Grippers bolt to the end of our 50 kg robot through this part. Its front must be an ISO 9409-1-80-6-M8 face: rim 100 h8, recess 50 H7, six M8 threads and one 8 H7 pin hole on an 80 mm circle.

Behind it is the output face of the last reducer, which we take as zero. That face has a 40 mm pilot bore, 3 mm deep, twelve M6 threads, 13.5 mm deep, on a 64 mm circle, and a 5 mm dowel hole at a radius of 35.5 mm, midway between two of the threads and, seen from the tool, 60° anticlockwise from the tool's pin hole. The face is 80 mm across; round it the reducer's case stands still, 3 mm further back. The tool face may lie up to 15 mm ahead of the output face; shorter is better for the wrist's load.

The drive's peak torque is 340 N m, reversing. Coolant splashes the front, and the reducer's grease has to be let out through the centre. A mark for the axis's zero is needed as well: a gauge with two pins ties it to a reamed 6 mm hole in the wrist's housing, which at zero lies on the side opposite the tool's pin hole. We build 400 robots a year.

Tools are changed often, so the threads and the pin hole should be in steel. I turn the flange from C45, with rim, face and recess in one chucking so that they run true to each other, then black it.

The thickness follows from the reducer's screws. An M6 head needs 6 mm, lies 0.5 mm below the face and bears on 5.5 mm of metal: 12 mm in all. The M8 threads go right through, onto the edge of the reducer's face. Tool screws may therefore enter 12 mm at most: a longer one jams against that face and leaves the gripper loose. A 39.96 mm spigot, 2.5 mm long, centres the flange in the reducer.

Friction carries the torque. At a 32 mm radius, 340 N m is 10.6 kN, or 890 N a screw; at a friction of 0.15 each needs about 6 kN of preload, which an M6 gives. A 5 mm dowel fixes the angle of the tool's pin hole.

An M10×1 port in the recess lets the grease out, and a reamed 6 mm hole in the rim marks the zero. A plug closes the port, and a ring of liquid sealant on the joint face, between the spigot and the M6 screws, keeps the grease in and the coolant out of the reducer.

The model, in CadQuery:

```python
"""Tool flange."""

import math
import cadquery as cq

FLANGE_REACH = 160  # wrist centre to the tool face
SLIP = 0.04  # a pilot is so much under its bore
LEAD_IN = 0.5  # chamfer on turned edges and on the mouths of seats
CLEAR = {3: 3.4, 4: 4.5, 5: 5.5, 6: 6.6, 8: 9, 10: 11, 12: 13.5, 16: 17.5, 20: 22}
HUB_CIRCLE, HUB_COUNT, HUB_M = 64, 12, 6  # a ring of screws
TOOL_CIRCLE, TOOL_COUNT, TOOL_M = 80, 6, 8


def polar(radius, angle):
    return radius * math.cos(math.radians(angle)), radius * math.sin(math.radians(angle))


J6_FACE = -FLANGE_REACH + 12


def drill_point(d):
    return d / 2 / math.tan(math.radians(59))


def drill(d, depth):
    """A blind hole with its drill point, from the origin up along Z."""
    return (
        cq.Workplane("XZ")
        .polyline([(0, 0), (d / 2, 0), (d / 2, depth), (0, depth + drill_point(d))])
        .close()
        .revolve(360, (0, 0, 0), (0, 1, 0))
    )


FLANGE_T, FLANGE_SEAT = FLANGE_REACH + J6_FACE, 5.5
FLANGE_D = 100
PILOT_D = 40 - SLIP
PILOT_H = 2.5
BORE_D = 50
EDGE = 0.8
TOOL_FLANGE = [
    (0, -PILOT_H),
    (PILOT_D / 2 - EDGE, -PILOT_H),
    (PILOT_D / 2, -PILOT_H + EDGE),
    (PILOT_D / 2, 0),
    (FLANGE_D / 2 - EDGE, 0),
    (FLANGE_D / 2, EDGE),
    (FLANGE_D / 2, FLANGE_T - EDGE),
    (FLANGE_D / 2 - EDGE, FLANGE_T),
    (BORE_D / 2 + LEAD_IN, FLANGE_T),
    (BORE_D / 2, FLANGE_T - LEAD_IN),
    (BORE_D / 2, FLANGE_T - 6),
    (0, FLANGE_T - 6),
]
FLANGE_DOWEL = polar(35.5, 60)

flange = cq.Workplane("XZ").polyline(TOOL_FLANGE).close().revolve(360, (0, 0, 0), (0, 1, 0))

# tool screws
flange = (
    flange.faces(">Z").workplane(origin=(0, 0, 0))
    .polarArray(TOOL_CIRCLE / 2, 180 / TOOL_COUNT, 360, TOOL_COUNT)
    .hole(TOOL_M)
)

# tool pin
flange = flange.faces(">Z").workplane(origin=(0, 0, 0)).pushPoints([(40, 0)]).hole(8)

# screw heads and screw holes
flange = (
    flange.faces(">Z").workplane(origin=(0, 0, 0))
    .polarArray(HUB_CIRCLE / 2, 180 / HUB_COUNT, 360, HUB_COUNT)
    .cboreHole(CLEAR[HUB_M], 11, FLANGE_T - FLANGE_SEAT)
)

# J6 grease outlet
flange = flange.faces(">Z").workplane(origin=(0, 0, 0)).hole(10)

# carrier dowel
flange = flange.cut(drill(5, 7).translate((*FLANGE_DOWEL, 0)))

# zeroing hole: a gauge with two pins enters both links of a joint only at the axis's zero
flange = flange.cut(
    drill(6, 8).rotate((0, 0, 0), (0, 1, 0), 90).translate((-FLANGE_D / 2, 0, FLANGE_T / 2))
)

result = flange
```
